This is the fixed core of a rear bicycle hub; the wheel and the cassette carrier turn round it. Positions run in mm from the hub's rotor-side end.
- Wheel bearings, 17 bore, at 20–27 and 81.9–88.9. The axle keeps their inner rings 54.9 ±0.025 apart, touching them below 21 diameter.
- Carrier bearings, 15 bore, at 92.4–99.4 and 117–124.
- Spacer between the pairs: bore tapers from 17.1 at 88.9 to 15.1 at 91.8.
- Drive-side cap: 15.05 bore from 124, M15 x 1 thread at 136–144, floor at 146.
- Rotor-side cap: 17.1 bore, floor at 7.5, pulled off for service.
- The caps' floors must not touch the axle.
- A 12 mm thru-axle passes through.
- A common key holds the axle from the rotor end against 10 Nm.
- Room between the wheel bearings: 25 diameter.
- Bending: 84 Nm at 95.9.
- Wet use.

Bending settles the material. A 14.97 mm journal with a 12.1 mm bore has a section modulus of 189 mm³, so 84 Nm gives 440 MPa. Tempered 42CrMo4 yields at about 800. It is turned from tube and zinc plated against the wet.

The journals are 0.03 mm under the bearing bores, so the rings slide on. Two 20 mm shoulders set the wheel bearings apart, and a 16 mm waist between them saves weight. The drive-side shoulder has a 0.3 mm deep relief with a 0.6 mm blend, because a sharp corner would concentrate the bending.

The step down to 15 mm slopes at 30 degrees into a 5 mm blend, all under the spacer. The ends stand at 8.5 and 145 mm, 1 mm clear of both cap floors.

A socket for a 12 mm hexagon key is broached 9 mm deep. Only its corners cut into the bore, and a 14.2 mm groove behind takes the chips.

The model, in OpenSCAD:

```openscad
// Axle.

$fn = 96;

THRU_BORE = 12.1;
LEAD = 0.5;  // lead-in of bores and of the axle's plain end
RELIEF_W = 2;
SHELL_AXLE_D = 17;
BODY_AXLE_D = 15;
BEARING_W = 7;
JOURNAL_PLAY = 0.03;
LEFT_BEARING_AT = 20;
RIGHT_BEARING_AT = 81.9;
LEFT_SHOULDER_AT = LEFT_BEARING_AT + BEARING_W;
CLEARANCE_AT = RIGHT_BEARING_AT + BEARING_W;
AXLE_FROM = 8.5;
AXLE_TO = 145;
CENTRE_ANGLE = 60;
UNDERCUT_D = 16.7;
SHOULDER_D = 20;
SHOULDER_W = 3;
WAIST_D = 16;
// relief at the drive-side shoulder, DIN 509 form E
FORM_E_DEPTH = 0.3;
FORM_E_BLEND = 0.6;
FORM_E_W = 2.5;
// the step between the journals lies under the clearance spacer
STEP_ANGLE = 30;
STEP_BLEND = 5;
// socket for a 12 mm hexagon key (ISO 2936), which holds the axle against the drive cap
HEX_AF = 12.05;
HEX_W = 9;
CHIP_ROOM_D = 14.2;
THREAD_LEAD = 0.7;

BLEND_STEPS = 12;
eps = 0.01;

function unit(v) = v / norm(v);

// Points of an arc of radius r, tangent to both sides of the corner at p
function blend_arc(before, p, after, r) =
    let (
        a = unit(before - p),
        b = unit(after - p),
        half = acos(a * b) / 2,
        inward = unit(a + b),
        along = unit(b - a),
        centre = p + inward * r / sin(half)
    )
    [for (i = [0:BLEND_STEPS])
        let (t = (90 - half) * (2 * i / BLEND_STEPS - 1))
        centre + r * (along * sin(t) - inward * cos(t))];

// The face between two outlines that both run toward the drive side.
// Each corner is [radius, z, blend].
module half_section(outside, bore) {
    corners = concat(outside, [for (i = [len(bore) - 1:-1:0]) bore[i]]);
    points = [for (c = corners) [c[0], c[1]]];
    n = len(corners);
    polygon([for (i = [0:n - 1])
        each corners[i][2] > 0
            ? blend_arc(points[(i + n - 1) % n], points[i], points[(i + 1) % n], corners[i][2])
            : [points[i]]]);
}

SHELL_JOURNAL_R = (SHELL_AXLE_D - JOURNAL_PLAY) / 2;
BODY_JOURNAL_R = (BODY_AXLE_D - JOURNAL_PLAY) / 2;
STEP_AT = CLEARANCE_AT + (SHELL_JOURNAL_R - BODY_JOURNAL_R) / tan(STEP_ANGLE);
HEX_TO = AXLE_FROM + HEX_W;
LEFT_JOURNAL = [
    [SHELL_JOURNAL_R - LEAD, AXLE_FROM, 0],
    [SHELL_JOURNAL_R, AXLE_FROM + 3 * LEAD, 0],
    [SHELL_JOURNAL_R, LEFT_SHOULDER_AT - RELIEF_W, 0],
    [UNDERCUT_D / 2, LEFT_SHOULDER_AT - RELIEF_W, 0],
    [UNDERCUT_D / 2, LEFT_SHOULDER_AT, 0],
    [SHOULDER_D / 2, LEFT_SHOULDER_AT, 0]
];
AXLE_WAIST = [
    [SHOULDER_D / 2, LEFT_SHOULDER_AT + SHOULDER_W, 0],
    [WAIST_D / 2, LEFT_SHOULDER_AT + 3 * SHOULDER_W, 0],
    [WAIST_D / 2, RIGHT_BEARING_AT - 3 * SHOULDER_W, STEP_BLEND],
    [SHOULDER_D / 2, RIGHT_BEARING_AT - SHOULDER_W, 0]
];
SHOULDER_RELIEF = [
    [SHOULDER_D / 2, RIGHT_BEARING_AT, 0],
    [SHELL_JOURNAL_R - FORM_E_DEPTH, RIGHT_BEARING_AT, FORM_E_BLEND],
    [SHELL_JOURNAL_R - FORM_E_DEPTH, RIGHT_BEARING_AT + FORM_E_W / 2, 0],
    [SHELL_JOURNAL_R, RIGHT_BEARING_AT + FORM_E_W, 0]
];
RIGHT_JOURNAL = [
    [SHELL_JOURNAL_R, CLEARANCE_AT, 0],
    [BODY_JOURNAL_R, STEP_AT, STEP_BLEND],
    [BODY_JOURNAL_R, AXLE_TO - THREAD_LEAD, 0],
    [BODY_JOURNAL_R - THREAD_LEAD, AXLE_TO, 0]
];
CENTRE_R = THRU_BORE / 2 + LEAD * tan(CENTRE_ANGLE / 2);
AXLE_BORE = [
    [CENTRE_R, AXLE_FROM, 0],
    [THRU_BORE / 2, AXLE_FROM + LEAD, 0],
    [THRU_BORE / 2, HEX_TO, 0],
    [CHIP_ROOM_D / 2, HEX_TO, 0],
    [CHIP_ROOM_D / 2, HEX_TO + RELIEF_W, 0],
    [THRU_BORE / 2, HEX_TO + RELIEF_W, 0],
    [THRU_BORE / 2, AXLE_TO - LEAD, 0],
    [CENTRE_R, AXLE_TO, 0]
];

module blank() {
    rotate_extrude()
        half_section(concat(LEFT_JOURNAL, AXLE_WAIST, SHOULDER_RELIEF, RIGHT_JOURNAL), AXLE_BORE);
}

module hexagon() {
    translate([0, 0, AXLE_FROM - eps])
        cylinder(h = HEX_W + 2 * eps, d = HEX_AF / cos(30), $fn = 6);
}

module axle() {
    difference() {
        blank();
        hexagon();
    }
}

axle();
```
